A bottle-top dispenser sends reagent through an arm to a spout. This part closes the arm from below and holds the end of its tube. "Back" is measured from the spout's vertical axis towards the pump, "up" and "down" from the tube's level axis.

- Tube: 4 mm FEP, bent down at 13 mm radius, ending 27 mm down. The part goes on from below.
- Housing: a shell with 1.7 mm walls, open below, 24 mm wide at 46 mm back and 11 mm at the spout. Its edge is 1.5 mm up at 46 mm back, 1 mm down where the bend starts and 19.5 mm down at the spout. Further back it drops to 15 mm down.
- Support: two flat lugs 2.2 mm down, 52.2 mm back, 10.6 mm apart, holed for 2.2 mm tapping screws. Behind them the tube leaves the support's 8 mm nose, which ends 57 mm back.
- Closure cap: M7 × 1, 6 mm of thread from 20.8 mm down, tightened to 40 N mm. It seals on a cone at the tube's tip, 3.1 mm in mean diameter and 10° to the axis.
- Cap strap: a 1.6 × 13 mm crossbar on a 2.4 mm neck, hung 56 mm back and 11 mm down, sliding 5 mm forward.
- Leaks drain out.
- Bleach, ethanol, 121 °C; 20,000 a year.

Tube, cap, strap and housing all meet here, so one injection-moulded PP piece serves them. PP bears the reagents and 121 °C.

A trough with a 1.6 mm floor and 1.5 mm walls runs 0.2 mm below the tube. It is open on top, so it can be pushed up from below. Its edge lies 0.8 mm inside the arm's outside, which puts about 0.9 mm of it under the housing's wall.

The nozzle's bore narrows to 3.8 mm and grips the 4 mm tube; it widens at the top to let the tube start. At 40 N mm, with a friction of 0.25 in the thread and on the sealing cone, the cap pulls with about 12 N. On 12 mm² at the thread's root that is 1 MPa.

A bulkhead closes the housing where its edge drops. Behind it, a hanger has a slot 2.8 mm wide: the strap's crossbar passes lengthwise, then lies across it. A 1.2 × 9 mm opening drains the trough. The bulkhead also carries a short hollow boss.

CAD program (build123d, mm):

```python
"""Arm liner. Closes the arm from below, and carries the nozzle, the hollow boss and the cap's strap.

The origin is on the pump's axis: the spout's axis is at X = -111, the tube's level axis at Z = 153, and back is +X."""

from build123d import *

PRESS = 0.2
FOOT = (Align.CENTER, Align.CENTER, Align.MIN)
VALVE_Z = 153
COVER_TOP = 171.5
PAD_X = 25.8
PAD_Z = 131.3
TIP_X = 111
TIP_Z = 133.5
BEND_R = 13
BEND_X = TIP_X - BEND_R
BEAM = [(22, 16.4, 16.3, 26), (38, 15, 13, 27), (52, 13.5, 10.4, 25), (66, 11.8, 8, 20), (78, 9.6, 6.3, 13), (89, 7.3, 5.1, 7)]  # distance, half width, crown, skirt
SPOUT_HALF, NOTCH_X, NOTCH_Z, CHIN_Z = 5.6, 64.5, 154.5, 138
RIM = [(-TIP_X + 1.4, TIP_Z), (-TIP_X + 1.7, 151, 11), (-NOTCH_X - 0.4, NOTCH_Z, 3.5), (-NOTCH_X, CHIN_Z, 2), (-47.5, CHIN_Z + 0.5, 6), (-41, 129.8, 4), (-PAD_X, PAD_Z), (0, PAD_Z)]
BULKHEAD_Z, BULKHEAD_T, BOSS_Z, BOSS_D, BOSS_BORE, BOSS_L, BOSS_RING = 139, 2.4, 144, 8.6, 6, 4, 0.8
BOSS_BLEND = [(3.2, 4.5, 4.5), (1.4, 5.3, 4.7), (-0.3, 8, 4.9)]  # before the bulkhead, half width, depth under the boss's axis
NOSE_X = 54
SCREW_X = 58.8
SCREW_Y = 5.3
SCREW_D = 2.2
SHELF_T = 1.6
SHELF_HALF = 9.4
TUBE_D = 4
SHELF_Z = VALVE_Z - TUBE_D / 2 - 0.2
NOZZLE_D, NOZZLE_L, NOZZLE_FLANGE_D, NOZZLE_Z = 7, 6, 12, 132.2
POST_D, POST_TOP = 7, 137.5
CRANK_W = 2.4
HANGER_X, HANGER_W, HANGER_T, HANGER_SLOT_L = 50.2, 6, 2, 11


def profile(points, plane=Plane.XZ):
    """A closed outline; a third number rounds that corner."""
    with BuildSketch() as outline:
        Polygon(*[p[:2] for p in points], align=None)
        for x, y, radius in (p for p in points if len(p) == 3):
            fillet(outline.vertices().sort_by_distance((x, y, 0))[0], radius)
    return plane * outline.face()


def arch(plane, half, crown, skirt):
    """The arm's section: a round crown on two flared skirts."""
    flare = 0.45
    top, shoulder = crown * 4 / 3, half - min(flare / skirt * crown * 4 / 3, 0.2)
    with BuildSketch() as section:
        with BuildLine():
            Bezier((-half, 0), (-shoulder, top), (shoulder, top), (half, 0))
            Polyline((half, 0), (half + flare, -skirt), (-half - flare, -skirt), (-half, 0))
        make_face()
    return plane * section.face()


def across(distance, z=VALVE_Z):
    """The plane square to the arm; its normal points to the pump."""
    return Plane((-distance, 0, z), x_dir=(0, 1, 0), z_dir=(1, 0, 0))


def arm_plan(inset):
    """The arm's outline from above, less an inset, with draft downward."""
    side = [(-x, half - inset) for x, half, *_ in BEAM[2:]] + [(-BEND_X - 4, SPOUT_HALF - inset), (-TIP_X - 2, SPOUT_HALF - inset)]
    with BuildPart() as plan:
        for z, less in ((NOZZLE_Z, 0.3), (NOTCH_Z + 2, 0)):
            with BuildSketch(Plane.XY.offset(z)):
                with BuildLine():
                    edge = Spline([(x, y - less) for x, y in side])
                    other = mirror(edge, Plane.XZ)
                    Line(edge @ 0, other.edge() @ 0)
                    Line(edge @ 1, other.edge() @ 1)
                make_face()
        loft()
    return plan.part


def liner_trough():
    """The room for the discharge tube."""
    x = -TIP_X + TUBE_D / 2 + 0.1
    with BuildPart() as trough:
        extrude(profile([(x, TIP_Z), (x + 0.25, SHELF_Z, BEND_R - TUBE_D / 2), (-NOSE_X, SHELF_Z), (-NOSE_X, COVER_TOP), (-TIP_X - 1, COVER_TOP), (-TIP_X - 1, TIP_Z)]), amount=20, both=True)
        add(arm_plan(0.8 + 1.5), mode=Mode.INTERSECT)
    return trough.part


front, under = -NOTCH_X - BULKHEAD_T, SHELF_Z - SHELF_T
with BuildPart() as liner:
    extrude(profile([(RIM[0][0], NOZZLE_Z), *RIM[:3], (-NOTCH_X - 0.6, BULKHEAD_Z), (front + 0.1, BULKHEAD_Z), (front - 0.1, under), (-TIP_X + 4.4, under - 0.2, 9), (-TIP_X + 4.2, NOZZLE_Z)]), amount=20, both=True)
    add(arm_plan(0.8), mode=Mode.INTERSECT)
    fillet([e for e in liner.edges() if abs(e.center().Z - BULKHEAD_Z) < 0.01 and e.length < BULKHEAD_T], 5)
    fillet([liner.edges().sort_by_distance((-BEND_X + 10, y, under))[0] for y in (-7, 7)], 1.2)
    add(liner_trough(), mode=Mode.SUBTRACT)
    # Walled shelf that is screwed to the support's lugs, and under it a slotted hanger for the cap's strap
    with BuildSketch(Plane.XY.offset(under)):
        with Locations((-NOSE_X - 0.3, 0)):
            Rectangle(NOTCH_X - NOSE_X + 1, 2 * SHELF_HALF, align=(Align.MAX, Align.CENTER))
        with Locations((-SCREW_X, SCREW_Y), (-SCREW_X, -SCREW_Y)):
            Circle(SCREW_D / 2 + 0.1, mode=Mode.SUBTRACT)
    extrude(amount=SHELF_T)
    with BuildSketch(Plane.XY.offset(SHELF_Z)):
        Polygon((-NOSE_X - 0.3, SHELF_HALF - 1.4), (-NOSE_X - 0.3, SHELF_HALF), (-NOTCH_X, SHELF_HALF), (-NOTCH_X - 1, SHELF_HALF + 0.5), (-NOTCH_X - 10, SHELF_HALF - 1.4), align=None)
        mirror(about=Plane.XZ)
    extrude(amount=3, taper=1)
    with BuildSketch(Plane.XY.offset(BULKHEAD_Z)):
        with Locations((-HANGER_X, 0)):
            Rectangle(NOTCH_X - HANGER_X + 1, HANGER_W, align=(Align.MAX, Align.CENTER))
        with Locations((-HANGER_X - 1.6, 0)):
            Rectangle(HANGER_SLOT_L, CRANK_W + 0.4, align=(Align.MAX, Align.CENTER), mode=Mode.SUBTRACT)
    extrude(amount=HANGER_T, taper=-1)
    loft([arch(Plane((front - before, 0, BOSS_Z), x_dir=(0, 1, 0), z_dir=(-1, 0, 0)), half, depth, under - BOSS_Z + 0.5) for before, half, depth in BOSS_BLEND])
    with Locations((front - BOSS_L + BOSS_RING, 0, SHELF_Z)):
        Box(BOSS_RING + 0.4, BOSS_D + 0.4, 2 * SHELF_T + 2, align=(Align.MAX, Align.CENTER, Align.CENTER), mode=Mode.SUBTRACT)  # drain, through which the boss's ring is formed
    with Locations(across(BOSS_L - front, BOSS_Z)):
        Cylinder(BOSS_D / 2, BOSS_RING + 0.5, align=FOOT)
        Cylinder(BOSS_BORE / 2 - 0.05, BOSS_L + 3, align=FOOT, mode=Mode.SUBTRACT)
    fillet(liner.faces().filter_by(Axis.X).sort_by_distance((front - BOSS_L, 0, BOSS_Z))[0].outer_wire().edges(), 0.6)
    with BuildSketch(Plane.XY.offset(NOZZLE_Z)):
        with Locations((-TIP_X, 0)):
            Circle(NOZZLE_FLANGE_D / 2)
        split(bisect_by=Plane.YZ.offset(RIM[0][0]), keep=Keep.BOTTOM)
    extrude(amount=TIP_Z - NOZZLE_Z)
    # Nozzle below the flange; above it a post that centres in the spout
    top, end, post_r, bore_r = POST_TOP, NOZZLE_Z - NOZZLE_L, POST_D / 2, (TUBE_D - PRESS) / 2
    tip, tip_axis = Plane.XZ.shift_origin((-TIP_X, 0, 0)), Axis((-TIP_X, 0, 0), (0, 0, 1))
    revolve(profile([(0, end), (NOZZLE_D / 2, end), (NOZZLE_D / 2, NOZZLE_Z), (post_r, TIP_Z), (post_r - 0.1, top), (0, top)], tip), tip_axis)
    revolve(profile([(0, end), (TUBE_D / 2 + 0.1, end), (bore_r, TIP_Z), (bore_r, top - 1), (TUBE_D / 2 + 0.1, top), (0, top)], tip), tip_axis, mode=Mode.SUBTRACT)

result = liner.part
```
